- The axle on which a patrol robot's 4 kg head nods, up to 17° each way.
- All positions are along the shaft from the neck's centre plane, right positive.
- Two ball bearings, 10 × 26 × 8 mm, with inner faces at ±23.5 and outer at ±31.5.
- A worm wheel with a 12 mm bore fills −6 to 16. It has a 3 mm cross hole at 11, upright when the head is level.
- Two head brackets, 10 mm thick with 8 mm bores, start at ±46, each with a 3 mm cross hole in its middle, running fore and aft.
- An angle sensor's ring, 10 mm bore, sits between −35 and −44.
- Torque from the wheel: 3 N m in use, 6 N m at peak, shared by both brackets.
- It goes in from the right through the 26 mm bearing seats, with the wheel already in place.
- 100 a year.

Everything threads on from the ends, so the diameters step down outward: 14 mm at a collar, 12 in the wheel, 10 in the bearings and 8 in the brackets. At 112 mm long it is turned from C45 bar, no thicker than the collar, and its seats are ground between centres so that they run true. Plain ends would give the centres no hold, so each has a 1 mm centre hole with a 2.12 mm mouth, drilled before turning and left in. At 2.3 mm deep it stops 1.2 short of the bracket's cross hole; one of 1.6 mm, about 3.5 deep, would reach it.

- **Collar:** from 16 to 23.5. Pushed in from the right, the shaft stops when the collar meets the wheel's hub, and the cross holes then line up. Its other face is the right bearing's shoulder.
- **Left bearing:** it sits against the end of the 12 mm part.
- **Brackets:** each stops on the step from 10 to 8 mm, again with its hole in line.
- **Drive:** three 3 mm cross holes for spring pins, which leave no play in the nod as keys would.

The weakest place is a drilled 8 mm end. With 3 N m there, 3,000 / 68 mm³ = 44 MPa; even the full 6 N m gives 88.

The part in CadQuery (millimetres):

```python
"""Tilt shaft."""

import cadquery as cq

TILT_BEARING = (10, 26, 8)
TOWER = 64
WHEEL_FACE, WHEEL_HUB, TILT_SHAFT_D, TILT_COLLAR, CROSS_PIN = 12, (24, 10), 12, 14, (3, 24)
SHIM = (19, TILT_BEARING[1] - 0.1, 0.5)  # a shim outside each bearing, DIN 988, picked from 0.1 to 1 to leave the shaft 0.05 of end float
TILT_SHOULDER = TOWER / 2 - SHIM[2] - TILT_BEARING[2]
YOKE_X = 46
YOKE_T = 10
YOKE_BORE = 8
CENTRE = (1, 2.12, 2)  # centre hole in each end: drill, mouth, depth without the drill's point; it stays clear of the yoke's cross hole
LEAD_IN = 0.5  # chamfer on ends that are fitted


def turned(profile):
    """A profile of (radius, z), revolved."""
    return cq.Workplane("XZ").polyline(profile).close().revolve(360, (0, 0, 0), (0, 1, 0))


def cutter(d, depth):
    """A pin's hole as the tools leave it, down from the origin, with a lead-in."""
    r = d / 2
    return turned([(0, 0), (r + LEAD_IN, 0), (r, -LEAD_IN), (r, -depth), (0, -depth - 0.6 * r)]).val()


def shaft_end(r):
    """From a shoulder of radius r over a bearing's seat to a yoke's, and into the end's 60 degree centre hole."""
    drill, mouth, deep = CENTRE
    seat_r, tip, end = TILT_BEARING[0] / 2, YOKE_BORE / 2 - 0.015, YOKE_X + YOKE_T
    return [(r, TILT_SHOULDER - 0.3), (r - 0.3, TILT_SHOULDER), (seat_r, TILT_SHOULDER), (seat_r, TOWER / 2), (seat_r - 0.015, TOWER / 2 + 0.5), (seat_r - 0.015, YOKE_X),
            (tip, YOKE_X), (tip, end - LEAD_IN), (tip - LEAD_IN, end),
            (mouth / 2, end), (drill / 2, end - (mouth - drill) / 2 * 3 ** 0.5), (drill / 2, end - deep), (0, end - deep - 0.3 * drill)]


COLLAR_Z = WHEEL_FACE / 2 + WHEEL_HUB[1]


def shaft_profile():
    """The worm wheel stops on a collar and each yoke on a step, where their cross holes meet the shaft's."""
    r = TILT_SHAFT_D / 2 - 0.015
    return [*((r, -z) for r, z in shaft_end(r)[::-1]), (r, COLLAR_Z), (TILT_COLLAR / 2, COLLAR_Z), *shaft_end(TILT_COLLAR / 2)]


shaft = turned(shaft_profile())

wheel_pin = cq.Location((TILT_SHAFT_D / 2, 0, (WHEEL_FACE + WHEEL_HUB[1]) / 2), (0, 1, 0), 90)
shaft = shaft.cut(cq.Workplane(obj=cutter(CROSS_PIN[0], TILT_SHAFT_D).moved(wheel_pin)))

for side in (1, -1):
    yoke_pin = cq.Location((0, YOKE_BORE / 2, side * (YOKE_X + YOKE_T / 2)), (1, 0, 0), -90)
    shaft = shaft.cut(cq.Workplane(obj=cutter(CROSS_PIN[0], YOKE_BORE).moved(yoke_pin)))

result = shaft
```
